This body of a miniature air slide, 1,200 a year, holds a 7 bar cylinder below a roller guide loaded with 4.8 N m of pitch. From the front edge of its mounting face (x rearward, y up, z sideways) come #4-40 host screws at x 9.5/28.6, z ±11.2; 3/32 inch dowels at x 15.9/22.2, z 11.2/−11.2; 19.05 mm piston seals on y 13.1 between plugs with 19.85 x 0.75 mm flanges and 20 mm DIN 472 rings; and #10-32 elbows at x 8.8/32.2, y 22.4, with 4 mm round switches opposite. Two tracks, 4.38 x 4.4 x 35.8 mm, face each other at y 32.5, z ±5.7, one preloaded by three M3 screws; the bar between them is 9.8 mm wide down to y 28.3, and its 3.5 mm pin, down to y 24.4, strikes M3 screws at y 25.8, x 10.3/26, with 475 N.

One block has to hold the cylinder and the guide in line, so it is milled from 6061-T6 bar, which is light and needs no tooling at 1,200 a year. The bar's channel, the T slot for the tracks and the switch grooves are straight cuts from end to end. The bore also runs through, so it can be honed, then hard anodised and polished for the seals.

A recess 20 mm wide and 2.8 mm deep at each end gives the plug's flange a step to sit on, with a ring groove outside it. The pin runs in a slot 4.1 mm wide with its floor at y 24, which leaves 1.4 mm above the bore. The T slot is 0.1 mm deeper on the preloaded side, so that track can move. A lip 1.8 mm thick holds each track down.

Each port reaches the bore through a 1 mm drilling. The front one opens into a shallow cone, so the seals pass clear of its edge as the piston goes in.

CAD program (build123d, mm):

```python
"""Body. Origin: the middle of the front edge of the mounting face."""

import math
from build123d import *

UNC_4 = (2.84, 0.635)
UNF_10 = (4.83, 0.794)
M2 = (2, 0.4)
M2_5 = (2.5, 0.45)
M3 = (3, 0.5)
DOWEL_D = 2.4  # slip fit for a 3/32 inch dowel
EDGE = 0.25  # edge break
LEAD_IN = 0.3
STROKE = 12.7
GAP = 1.5  # plate to body, retracted
BODY_L, BODY_W, BODY_H = 38.1, 27, 36.5
BORE_D, BORE_Y = 19.05, 13.1
RECESS_D, RECESS_DEPTH = 20, 2.8  # takes a DIN 472 ring for 20 mm
RING_GROOVE_D, RING_GROOVE_W, RING_LAND = 21, 1.1, 0.9
CHANNEL_W, CHANNEL_Y = 11.6, 28
MOUNT_PITCH, MOUNT_ROWS, MOUNT_CSK, DOWEL_STAGGER = 19.05, 22.4, 3.3, 6.35  # for #4-40 UNC screws
MOUNT_DEPTH, DOWEL_DEPTH, PORT_DEPTH = 4.8, 2.5, 4.8
REAR_Y = 2.5  # lower row of the square pattern in the rear face
TOOLING_D, TOOLING_DEPTH, TOOLING_Y, TOOLING_SPAN = 2, 2, 22.3, 16
PORT_X, PORT_PITCH, PORT_Y = 8.8, 23.4, 22.4  # for #10-32 UNF fittings
AIRWAY_D, AIRWAY_Y, AIRWAY_DEPTH = 1, 21.5, 10.5  # narrow, to hold the slide under 0.45 m/s if the flow controls are left off
AIRWAY_OUT = (1.1, 0.3)  # from the front and the rear port, beyond the reach of the piston's seals
UNDERCUT_X, UNDERCUT_L, UNDERCUT_ANGLE = 6.8, 2.4, 14  # sinks the front airway's mouth below the lips as the piston goes in
SWITCH_GROOVE_D, SWITCH_GROOVE_IN, SWITCH_SLOT_W = 4.1, 2.1, 3  # C-slots for 4 mm round switches
SWITCH_YS = (6.9, 19.8)  # the lower slot clears mounting screws that go in to their full depth
GUIDE_Y, ROW_Z = 32.5, 5.3  # the lines of the roller centres
TRACK_H = 4.4
TRACK_GAP = 0.8
FIXED_TRACK_T = 4.4
END_SCREW_Z = 8.8
END_SEAT_D, END_SEAT_DEPTH = 6, 1.1
PRELOAD_PITCH = 13
PRELOAD_ROOM = 0.1
PRELOAD_LOCK_IN = 1.95
PRELOAD_LOCK_CSK = 3
PRELOAD_LOCK_ANGLE = 120
STOP_Y = 25.8
PIN_AT = 26.8
PIN_FLATS = 3
STOP_SLOT_W = 4.1
STOP_SLOT_Y = 24
STOP_SLOT_OVER = 1.3
STOP_LOCK_X = (6.2, 29.3)
STOP_LOCK_TIP = 1.5
STOP_LOCK_WAY_D, STOP_LOCK_WAY_DEPTH = 2.7, 5
POCKET_DEPTH = 0.8
SIDE = BODY_W / 2
PORT_XS = (PORT_X, PORT_X + PORT_PITCH)
AIRWAY_XS = (PORT_XS[0] - AIRWAY_OUT[0], PORT_XS[1] + AIRWAY_OUT[1])
UNDERCUT_D = BORE_D + 2 * UNDERCUT_L * math.tan(math.radians(UNDERCUT_ANGLE))
MOUNT_HOLES = [(BODY_L / 2 + i * MOUNT_PITCH / 2, k * MOUNT_ROWS / 2) for i in (-1, 1) for k in (-1, 1)]  # x, z
MOUNT_DOWELS = [(BODY_L / 2 - k * DOWEL_STAGGER / 2, k * MOUNT_ROWS / 2) for k in (-1, 1)]
REAR_TAPS = [(REAR_Y, MOUNT_ROWS / 2), (REAR_Y + MOUNT_ROWS, -MOUNT_ROWS / 2)]  # y, z
REAR_DOWELS = [(y, -z) for y, z in REAR_TAPS]
TOOLING_HOLES = [(TOOLING_Y, k * TOOLING_SPAN / 2) for k in (-1, 1)]
SWITCH_Z = SWITCH_GROOVE_IN - SIDE
PRELOAD_XS = [BODY_L / 2 + k * PRELOAD_PITCH for k in (-1, 0, 1)]
FIXED_FACE = ROW_Z + TRACK_GAP / 2
SLOT_Z = FIXED_FACE + FIXED_TRACK_T
REAR_STOP_X = -GAP - POCKET_DEPTH + PIN_AT + PIN_FLATS / 2
FRONT_STOP_X = REAR_STOP_X - PIN_FLATS - STROKE
STOP_SLOT_X = (FRONT_STOP_X - STOP_SLOT_OVER, REAR_STOP_X + STOP_SLOT_OVER)
STOP_LOCK_DEPTH = SIDE - M3[0] / 2 - STOP_LOCK_TIP + 0.7
START = (Align.CENTER, Align.CENTER, Align.MIN)


def face_at(origin, normal):
    """A working plane on a face, its normal pointing out of the metal."""
    return Plane(origin=origin, z_dir=normal)


def tapped_hole(thread, depth, csk=None):
    """A blind thread at each current location, and its tap drill 1.5 pitches deeper."""
    d, pitch = thread
    CounterSinkHole(d / 2, (csk or d + 0.4) / 2, depth, 90)
    Hole(tap_drill(thread) / 2, drill_depth(thread, depth))


def tap_drill(thread):
    return round((thread[0] - thread[1]) * 20) / 20


def drill_depth(thread, depth):
    return round(depth + 1.5 * thread[1] + 0.05, 1)


def dowel_hole(depth, d=DOWEL_D):
    CounterSinkHole(d / 2, d / 2 + 0.1, depth, 90)
    Hole(d / 2 - 0.1, depth + 0.5)


with BuildPart() as body:
    Box(BODY_L, BODY_H, BODY_W, align=(Align.MIN, Align.MIN, Align.CENTER))
    chamfer(body.edges(), EDGE)

    # Channel, T slot for the fixed tracks, bore and switch grooves run right through
    with BuildSketch(Plane.YZ):
        with Locations((CHANNEL_Y, 0)):
            Rectangle(BODY_H, CHANNEL_W, align=(Align.MIN, Align.CENTER))
        with Locations((GUIDE_Y, -PRELOAD_ROOM / 2)):
            Rectangle(TRACK_H, 2 * SLOT_Z + PRELOAD_ROOM)
        with Locations((BORE_Y, 0)):
            Circle(BORE_D / 2)
        with Locations(*[(y, SWITCH_Z) for y in SWITCH_YS]):
            Circle(SWITCH_GROOVE_D / 2)
            Rectangle(SWITCH_SLOT_W, SWITCH_GROOVE_D, align=(Align.CENTER, Align.MAX))
    extrude(amount=BODY_L, mode=Mode.SUBTRACT)
    with BuildSketch(Plane.YZ):
        with Locations((BODY_H, 0)):
            Trapezoid(CHANNEL_W + 2 * LEAD_IN, LEAD_IN, 45, rotation=90, align=(Align.CENTER, Align.MIN))
    extrude(amount=BODY_L, mode=Mode.SUBTRACT)

    # Both ends: recess, ring groove, lead-ins and seats for the heads of the track end screws
    for x, out in ((0, -1), (BODY_L, 1)):
        with Locations(face_at((x, BORE_Y, 0), (out, 0, 0))):
            CounterSinkHole(RECESS_D / 2, RECESS_D / 2 + EDGE, RECESS_DEPTH, 90)
        with Locations(face_at((x - out * RING_LAND, BORE_Y, 0), (-out, 0, 0))):
            Cylinder(RING_GROOVE_D / 2, RING_GROOVE_W, align=START, mode=Mode.SUBTRACT)
        with Locations(face_at((x - out * RECESS_DEPTH, BORE_Y, 0), (-out, 0, 0))):
            Cone(BORE_D / 2 + LEAD_IN, BORE_D / 2, LEAD_IN, align=START, mode=Mode.SUBTRACT)
        with Locations(*[face_at((x, GUIDE_Y, k * END_SCREW_Z), (out, 0, 0)) for k in (-1, 1)]):
            Hole(END_SEAT_D / 2, END_SEAT_DEPTH)
    with Locations(*[face_at((BODY_L, y, SWITCH_Z), (1, 0, 0)) for y in SWITCH_YS]):
        CounterSinkHole(SWITCH_GROOVE_D / 2, SWITCH_GROOVE_D / 2 + EDGE, 1, 90)

    # Slot for the stop pin, the two stop screws and their locks
    with BuildSketch(Plane.XZ.offset(-STOP_SLOT_Y)):
        with Locations((sum(STOP_SLOT_X) / 2, 0)):
            SlotOverall(STOP_SLOT_X[1] - STOP_SLOT_X[0], STOP_SLOT_W)
    extrude(amount=STOP_SLOT_Y - CHANNEL_Y, mode=Mode.SUBTRACT)
    for x, out, depth in ((0, -1, FRONT_STOP_X), (BODY_L, 1, BODY_L - REAR_STOP_X)):
        with Locations(face_at((x, STOP_Y, 0), (out, 0, 0))):
            CounterSinkHole(M3[0] / 2, M3[0] / 2 + 0.2, depth, 90)
    with Locations(*[face_at((x, STOP_Y, -SIDE), (0, 0, -1)) for x in STOP_LOCK_X]):
        Hole(STOP_LOCK_WAY_D / 2, STOP_LOCK_WAY_DEPTH)
        Hole(M2_5[0] / 2, STOP_LOCK_DEPTH)
        Hole(tap_drill(M2_5) / 2, SIDE)

    # Preload screws and their locks
    with Locations(*[face_at((x, GUIDE_Y, -SIDE), (0, 0, -1)) for x in PRELOAD_XS]):
        CounterSinkHole(M3[0] / 2, M3[0] / 2 + 0.2, SIDE - SLOT_Z, 90)
    with Locations(*[face_at((x, BODY_H, PRELOAD_LOCK_IN - SIDE), (0, 1, 0)) for x in PRELOAD_XS]):
        CounterSinkHole(M2[0] / 2, PRELOAD_LOCK_CSK / 2, BODY_H - GUIDE_Y, PRELOAD_LOCK_ANGLE)

    # Ports, the airways to the bore, and the undercut that the front one opens into
    with Locations(*[face_at((x, PORT_Y, SIDE), (0, 0, 1)) for x in PORT_XS]):
        tapped_hole(UNF_10, PORT_DEPTH)
    with Locations(*[face_at((x, AIRWAY_Y, SIDE), (0, 0, 1)) for x in AIRWAY_XS]):
        Hole(AIRWAY_D / 2, AIRWAY_DEPTH)
    with Locations(face_at((UNDERCUT_X, BORE_Y, 0), (1, 0, 0))):
        Cone(UNDERCUT_D / 2, BORE_D / 2, UNDERCUT_L, align=START, mode=Mode.SUBTRACT)

    # Mounting face; the row on the switch side opens into the groove
    with Locations(*[face_at((x, 0, z), (0, -1, 0)) for x, z in MOUNT_HOLES]):
        tapped_hole(UNC_4, MOUNT_DEPTH, MOUNT_CSK)
    with Locations(*[face_at((x, 0, z), (0, -1, 0)) for x, z in MOUNT_DOWELS]):
        dowel_hole(DOWEL_DEPTH)

    # Rear face
    with Locations(*[face_at((BODY_L, y, z), (1, 0, 0)) for y, z in REAR_TAPS]):
        tapped_hole(UNC_4, MOUNT_DEPTH, MOUNT_CSK)
    with Locations(*[face_at((BODY_L, y, z), (1, 0, 0)) for y, z in REAR_DOWELS]):
        dowel_hole(DOWEL_DEPTH)
    with Locations(*[face_at((BODY_L, y, z), (1, 0, 0)) for y, z in TOOLING_HOLES]):
        CounterSinkHole(TOOLING_D / 2, TOOLING_D / 2 + 0.2, TOOLING_DEPTH, 90)

result = body.part
```
